Job: hold a hub-motor wheel under the chassis of a 74 kg cleaning robot. Two per robot, 4,000 a year.

Take the axle's centre and the hub's inner face as datum. The axle is 14 mm with 11 mm flats, and its threaded end reaches 16 mm inboard of the face; a 7 mm high nut goes on it. The chassis underside is 96 mm above the axle. Two M6 screws come down through it, 25 mm outboard of the hub face and 35 mm before and behind the axle, and need threads in this part.

The tyre is 170 mm in diameter and runs from 6 to 54 mm outboard, so its middle is at 30. Inboard there are 6 mm before a battery carrier's path; from 35 mm before the axle to 49 mm behind it the carrier is cut back, which leaves 24 mm for the axle's end and its nut. The wheel carries 240 N, three times that on thresholds, and its motor turns the axle with up to 13 N m. Floor water and detergent reach everything.

The tyre leaves only a thin upright leg between hub and battery, with a flange turned out over the wheel. One bend in 4 mm S235 steel gives both, and it is powder coated against the wet.

The wheel's load acts 32 mm from the leg's middle and bends it with 7.7 N m. The leg is 52 mm wide at the axle, and 41 mm of that remains beside the hole, so the stress is 70 MPa, and 210 on a threshold. A side force on the tyre would add to that and has to be tested. In 3 mm sheet the threshold alone would pass the yield of 235. Above the axle the leg widens to 96 mm.

The hole is 14.3 mm with flats 11.2 apart, so the sheet itself holds the motor's torque. The flange has 8.7 mm holes for M6 clinch nuts, which hang 4 mm below it and stay about 8 mm clear of the tyre.

CAD program (build123d, mm):

```python
"""Wheel bracket, as it sits on the robot's left: z is up from the floor and x runs outboard from the robot's middle.
The axle's centre is at y 0, z 85, and the hub's inner face at x 194."""

from build123d import *

SIDES = (1, -1)  # left, right
DOWN = Vector(0, 0, -1)
LEFT = Vector(1, 0, 0)
BACK = Vector(0, 1, 0)
FAR = 900  # beyond the robot, for cuts that run right through
CLINCH_HOLE = {4: 5.4, 5: 6.4, 6: 8.7}  # for self-clinching nuts, wherever a sheet is thinner than its screw
CHASSIS_Z = 181
UPRIGHT_Y = 25
FLANGE_X = 230
FLANGE_SCREW_X = 219
FOOT_BOLT_Y = (70, 140)
AXLE_Y = 130
WHEEL_D = 170
AXLE_D, AXLE_FLATS, WHEEL_BRACKET_X, WHEEL_BRACKET_T = 14, 11, 190, 4


def facing(at, way):
    """A plane at a point, with its normal along way and its x as near to the robot's left as it can be."""
    way = Vector(way).normalized()
    return Plane(at, x_dir=BACK if abs(way.X) > 0.999 else LEFT - way * way.X, z_dir=way)


def slab(x0, x1, y0, y1, z0, z1):
    return Solid.make_box(abs(x1 - x0), abs(y1 - y0), abs(z1 - z0), Plane((min(x0, x1), min(y0, y1), min(z0, z1))))


def peg(at, way, d, length, end_d=None):
    """A cylinder from a point along way, or a cone if end_d is given."""
    if end_d is None:
        return Solid.make_cylinder(d / 2, length, facing(at, way))
    return Solid.make_cone(d / 2, end_d / 2, length, facing(at, way))


def drill(points, way, d, depth):
    add([peg(p, way, d, depth) for p in points], mode=Mode.SUBTRACT)


def across(profile, x0=-FAR, x1=FAR):
    """A side view of (y, z) corners, drawn across the robot."""
    return Solid.extrude(Face(Wire.make_polygon([(x0, y, z) for y, z in profile])), LEFT * (x1 - x0))


def folded(path, t, plane, first, last):
    """Sheet whose middle runs along path in the plane, bent to an inside radius of t, from first to last along the plane's normal."""
    points = [Vector(*p) for p in path]
    ways = [(b - a).normalized() for a, b in zip(points, points[1:])]
    normals = [Vector(-w.Y, w.X) for w in ways]
    shifts = [normals[0], *((a + b) / (1 + a.dot(b)) for a, b in zip(normals, normals[1:])), normals[-1]]
    sides = {k: [p + s * (k * t / 2) for p, s in zip(points, shifts)] for k in SIDES}
    face = Face(Wire.make_polygon([*sides[1], *sides[-1][::-1]]))
    for n, (a, b) in enumerate(zip(ways, ways[1:]), 1):
        inner = 1 if a.cross(b).Z > 0 else -1
        for k, radius in ((inner, t), (-inner, 2 * t)):
            face = face.fillet_2d(radius, [face.vertices().sort_by_distance(sides[k][n])[0]])
    return Solid.extrude(plane.offset(first).location * face, plane.z_dir * (last - first))


def channel(path, t, y0, y1):
    """Folded sheet with its path in x and z."""
    return folded(path, t, Plane.XZ, -y1, -y0)


def axle_flats(at, way, d, flats, length):
    return peg(at, way, d, length) & slab(-FAR, FAR, at[1] - flats / 2, at[1] + flats / 2, -FAR, FAR)


t, z = WHEEL_BRACKET_T, WHEEL_D / 2
with BuildPart() as part:
    add(channel([(WHEEL_BRACKET_X + t / 2, z - 22), (WHEEL_BRACKET_X + t / 2, CHASSIS_Z - t / 2), (FLANGE_X + 2, CHASSIS_Z - t / 2)], t, -48, 48))
    add(across([(-18, z - 22), (18, z - 22), (48, 145), (48, FAR), (-48, FAR), (-48, 145)]), mode=Mode.INTERSECT)
    add(axle_flats((WHEEL_BRACKET_X, 0, z), LEFT, AXLE_D + 0.3, AXLE_FLATS + 0.2, t), mode=Mode.SUBTRACT)
    drill([(FLANGE_SCREW_X, UPRIGHT_Y + y - AXLE_Y, CHASSIS_Z) for y in FOOT_BOLT_Y], DOWN, CLINCH_HOLE[6], t)

result = part.part
```
